A combat robot's wheels have PA6 centres, too soft to take a key. This part sits between axle and wheel and passes the torque on. Four a year.

- Axle: 19.96 mm diameter, with a key 6 mm wide and 25 mm long that stands 2.5 mm proud.
- Wheel centre: a hexagonal pocket, 30.1 mm across flats and 30 mm deep, its corners rounded by 6 mm.
- A nut on the axle's end clamps the pocket's floor, this part and a spacer of 26 mm outside diameter against the axle's bearing. The axle's shoulder ends 0.5 mm short of the pocket's floor.
- Torque: 34 N·m in both directions, with shocks.
- The wheel must pull off by hand once the nut is off.

On the axle, 34 N·m acts at 10 mm radius, so the key pushes with 3.4 kN. On its 19 mm of straight side that is about 70 MPa: too much for PA6, easy for 6061-T6. On the hexagon the same torque spreads over six flats and presses the nylon with only about 18 MPa.

Hexagon bar of 30 mm across flats gives the outside without milling. It leaves 0.1 mm of play in the pocket, so the wheel slides off. Bar at the low end of its tolerance adds to that play, so I would measure the stock first.

The pocket's corners are rounded, and sharp ones on the hub would jam in them. They are turned down to 32 mm across, and the ends are chamfered.

The length is 30 mm, the pocket's full depth. The hub thus stands past the axle's shoulder, and the nut clamps the hub, not the shoulder. The bore is 20 mm with a broached 6 mm keyway.

CAD program (build123d, mm):

```python
"""Wheel hub. Hexagon bar with its corners turned off; it takes the key's load, which nylon would not bear."""

from build123d import *

LEAD = 0.5  # lead-in chamfer
HEX_AF = 30
HEX_CORNERS = 32
HEX_L = 30
AXLE_D = 20
WHEEL_KEY = (AXLE_D, 6, 6, 25, 3.5)


def outline(points, corner=0, plane=Plane.XY):
    with BuildSketch(plane) as sketch:
        Polygon(*points, align=None)
        if corner:
            fillet(sketch.vertices(), corner)
    return sketch.sketch


def box(x0, x1, y0, y1):
    return [(x0, y0), (x1, y0), (x1, y1), (x0, y1)]


def turned(profile, mode=Mode.ADD, plane=Plane.XY):
    """A profile of (radius, z), revolved about the plane's z."""
    section = outline(profile, plane=Plane(plane.origin, plane.x_dir, -plane.y_dir))
    revolve(section, Axis(plane.origin, plane.z_dir), mode=mode)


def key_top(key):
    shaft, _, height, _, depth = key
    return shaft / 2 - depth + height + 0.3


def keyway(key, corner=0):
    """The broached slot of a hub, toward +x."""
    extrude(outline(box(0, key_top(key), -key[1] / 2, key[1] / 2), corner), 100, both=True, mode=Mode.SUBTRACT)


def hexagon(across, z0, z1, mode=Mode.ADD):
    with BuildSketch(Plane.XY.offset(z0)) as sketch:
        RegularPolygon(across / 2, 6, major_radius=False)
    extrude(sketch.sketch, z1 - z0, mode=mode)


def bore(d, z0, z1, plane=Plane.XY):
    """With a lead-in at each end."""
    r = d / 2
    turned([(0, z0), (r + LEAD, z0), (r, z0 + LEAD), (r, z1 - LEAD), (r + LEAD, z1), (0, z1)], Mode.SUBTRACT, plane)


HEX_EDGE = 0.9

with BuildPart() as hub:
    Cylinder(HEX_CORNERS / 2, HEX_L)
    chamfer(hub.edges().filter_by(GeomType.CIRCLE), HEX_EDGE)
    hexagon(HEX_AF, -HEX_L / 2, HEX_L / 2, Mode.INTERSECT)
    bore(AXLE_D, -HEX_L / 2, HEX_L / 2)
    keyway(WHEEL_KEY)

result = hub.part
```
